- Carries the maker's data for an outdoor substation: six lines of up to 30 characters, 6 mm high.
- Place: the outer face of a painted steel door, above its louvres, where a band 329 mm high and about 1 m wide is flat and free.
- The door's skin may not be drilled.
- It is above head height, and people wipe snow and dirt off it with gloved hands.
- It must stay legible for the life of the substation, in sun and frost.
- 40 a year.

Thirty characters of about 5 mm need 150 mm, and six lines with gaps of about 9 mm need just under 100 mm. The plate is therefore 200 x 100 mm, with a margin at each end.

Aluminium 5052, 1 mm thick and powder coated, does not rust under the lettering. It is stiff enough to stay flat while it is glued on, and glue leaves the door's skin whole.

A blank plate would carry none of the six lines, and so miss its first need; ink on its face would take every wipe. The lettering is therefore cut into the plate, 6 mm high and with 15 mm from line to line. It is engraved 0.3 mm deep into the aluminium after coating, which leaves 0.7 mm, and filled with black outdoor enamel, so that gloves wipe over it and not on it. The letters are built of plain strokes 0.8 mm wide, each a single pass of the cutter. Should sun and frost wear the enamel, the grooves keep the letters' shape and can be filled again.

The ratings are the same on every plate. The maker's name, the number and the year are only stand-ins in the program, and are set for each plate before it is engraved.

The corners are rounded to 4 mm, so that they neither catch a glove nor start to lift. Laser cutting makes outline and corners in one pass, which suits 40 pieces a year: a blanking tool would never pay.

CAD program (OpenSCAD, mm):

```openscad
// Rating plate.

$fn = 96;

sign_t = 1;
rating_plate = [200, 100];
corner_r = 4;

letter_h = 6;        // capitals
letter_depth = 0.3;  // into the aluminium; engraved after coating, then filled with black enamel
line_pitch = 15;
letter_pitch = 5;
stroke_w = 0.8;      // the cutter's width
grid = [1.4, (letter_h - stroke_w) / 4];  // a letter has 3 columns and 5 rows of points

// Up to 30 characters each. Maker, number and year are set for each plate.
lines = [
    "MAKER",
    "PACKAGED SUBSTATION",
    "No. 0000  YEAR 0000",
    "2 x 1600 kVA  6/0.4 kV  50 Hz",
    "6 kV: 400 A  16 kA 0.4 s",
    "0.4 kV: 2309 A  40 kA  IP23"
];

// Capitals, figures and what the units need, each with its strokes from point to point.
// A point's tens give its column, its units the row: 0 is lower left, 24 upper right.
letters = [
    ["A", [0, 3, 14, 23, 20], [2, 22]],
    ["B", [0, 4, 14, 23, 12, 21, 10, 0], [2, 12]],
    ["C", [24, 14, 3, 1, 10, 20]],
    ["D", [0, 4, 14, 23, 21, 10, 0]],
    ["E", [24, 4, 0, 20], [2, 12]],
    ["F", [24, 4, 0], [2, 12]],
    ["G", [24, 14, 3, 1, 10, 20, 22, 12]],
    ["H", [0, 4], [20, 24], [2, 22]],
    ["I", [10, 14], [0, 20], [4, 24]],
    ["J", [24, 21, 10, 1]],
    ["K", [0, 4], [24, 2, 20]],
    ["L", [4, 0, 20]],
    ["M", [0, 4, 12, 24, 20]],
    ["N", [0, 4, 20, 24]],
    ["O", [10, 1, 3, 14, 23, 21, 10]],
    ["P", [0, 4, 14, 23, 12, 2]],
    ["Q", [10, 1, 3, 14, 23, 21, 10], [11, 20]],
    ["R", [0, 4, 14, 23, 12, 2], [12, 20]],
    ["S", [24, 14, 3, 12, 21, 10, 0]],
    ["T", [4, 24], [10, 14]],
    ["U", [4, 1, 10, 21, 24]],
    ["V", [4, 10, 24]],
    ["W", [4, 0, 12, 20, 24]],
    ["X", [0, 24], [20, 4]],
    ["Y", [4, 12, 24], [12, 10]],
    ["Z", [4, 24, 0, 20]],
    ["0", [10, 1, 3, 14, 23, 21, 10]],
    ["1", [3, 14, 10], [0, 20]],
    ["2", [3, 14, 23, 0, 20]],
    ["3", [4, 24, 12, 21, 10, 0]],
    ["4", [20, 24, 1, 21]],
    ["5", [24, 4, 2, 12, 21, 10, 0]],
    ["6", [24, 14, 3, 1, 10, 21, 12, 2]],
    ["7", [4, 24, 10]],
    ["8", [12, 3, 14, 23, 12, 1, 10, 21, 12]],
    ["9", [0, 10, 21, 23, 14, 3, 12, 22]],
    ["k", [0, 4], [22, 1, 20]],
    ["o", [10, 1, 12, 21, 10]],
    ["s", [22, 12, 1, 21, 10, 0]],
    ["x", [0, 22], [20, 2]],
    ["z", [2, 22, 0, 20]],
    [".", [10, 10]],
    [":", [11, 11], [13, 13]],
    ["/", [0, 24]],
    ["-", [2, 22]]
];

// A rectangle with round corners, centred on the origin.
module rounded(size, radius) {
    offset(r = radius)
        square([size[0] - 2 * radius, size[1] - 2 * radius], center = true);
}

// One letter, centred on the origin; a space has no strokes.
module letter(sign) {
    for (entry = letters)
        if (entry[0] == sign)
            for (s = [1 : len(entry) - 1])
                for (n = [1 : len(entry[s]) - 1])
                    hull()
                        for (p = [entry[s][n - 1], entry[s][n]])
                            translate([(floor(p / 10) - 1) * grid[0], (p % 10 - 2) * grid[1], 0])
                                circle(d = stroke_w, $fn = 8);
}

// The six lines, centred on the origin.
module lettering() {
    for (k = [0 : len(lines) - 1])
        for (n = [0 : len(lines[k]) - 1])
            translate([(n - (len(lines[k]) - 1) / 2) * letter_pitch, ((len(lines) - 1) / 2 - k) * line_pitch, 0])
                letter(lines[k][n]);
}

// The plate stands in x, z with its back at y = 0, and is engraved in its front.
module plate(size) {
    rotate([90, 0, 0])
        difference() {
            linear_extrude(height = sign_t)
                rounded(size, corner_r);
            translate([0, 0, sign_t - letter_depth])
                linear_extrude(height = sign_t)
                    lettering();
        }
}

plate(rating_plate);
```
